- Cools one TO-220 power device that loses up to 2.7 W in still air at 60 °C. The device's flange should stay below 100 °C.
- Datum: board top, middle of the sink.
- Device: 10 mm wide, bolted flat by an M3 screw whose axis is 17.3 mm above the board. Its flange is isolated.
- Two 2 mm pins, at 12.7 mm either side of the middle, carry the sink with its foot 0.8 mm above the board. They are pressed in from below.
- Resin covers the lowest 5.5 mm above the board.
- Room: 37 x 13 mm in plan and 55 mm above the board.
- Vibration 5 g.
- Two per unit, so 40,000 a year.

A rise of 40 K at 2.7 W allows about 15 K/W. I extrude a finned 6063 section, about 34 x 12 mm, and saw it 38 mm long. Its outline is about 190 mm and 33 mm stands above the resin, which makes some 63 cm². At 12 W/m²K that is about 13 K/W, so the flange runs near 95 °C. This is still to be tested.

The device lies on a flat web in a 16 mm wide channel, with 3 mm free on each side. The web is 1.5 mm thick and tapped M3. That gives only three threads, so the screw is tightened to 0.25 N m.

Ports of 1.9 mm run the full length at 25.4 mm spacing and grip the 2 mm pins as extruded, without drilling. Each port opens to the outside through a 1.2 mm mouth, so the die needs no enclosed core. Corners and fin tips are rounded. Black anodising helps the sink radiate.

CAD program (CadQuery, mm):

```python
"""Heat sink. Z = 0 is its foot, 0.8 mm above the board's top."""

import cadquery as cq

SINK_H, WEB_T, CHANNEL_W, FIN_R = 38, 1.5, 16, 0.4
FINS = [(CHANNEL_W / 2, WEB_T / 2), (CHANNEL_W / 2, 6), (8.9, 6), (9, 1.6), (11.6, 6.1), (12.4, 5.7), (11.1, 2.5),
        (16.6, 6.1), (17.1, 5.3), (13.9, 3.3), (16.9, 3.6), (17.1, 2.7), (14.3, 1.6)]  # a quarter of the section
PIN_PITCH, PORT_D, PORT_MOUTH = 25.4, 1.9, 1.2  # the ports take their pins as extruded
SCREW_D = 3
SCREW_Z = 16.5


def make_port():
    port = cq.Workplane("XY", origin=(PIN_PITCH / 2, 0, 0)).circle(PORT_D / 2).extrude(SINK_H)
    mouth = cq.Workplane("XY", origin=(PIN_PITCH / 2, 0, 0)).box(
        PORT_D, PORT_MOUTH, SINK_H, centered=(False, True, False)
    )
    return port.union(mouth)


def make_heat_sink():
    end = FINS + [(x, -y) for x, y in reversed(FINS)]
    outline = end + [(-x, -y) for x, y in end]
    port = make_port()
    sink = (
        cq.Workplane("XY")
        .polyline(outline[::-1])
        .close()
        .extrude(SINK_H)
        .cut(port)
        .cut(port.rotate((0, 0, 0), (0, 0, 1), 180))
        .edges("|Z")
        .fillet(FIN_R)
    )
    # M3, for a TO-220 case
    screw = cq.Workplane("XZ", origin=(0, 0, SCREW_Z)).circle(SCREW_D / 2).extrude(WEB_T, both=True)
    return sink.cut(screw)


result = make_heat_sink()
```
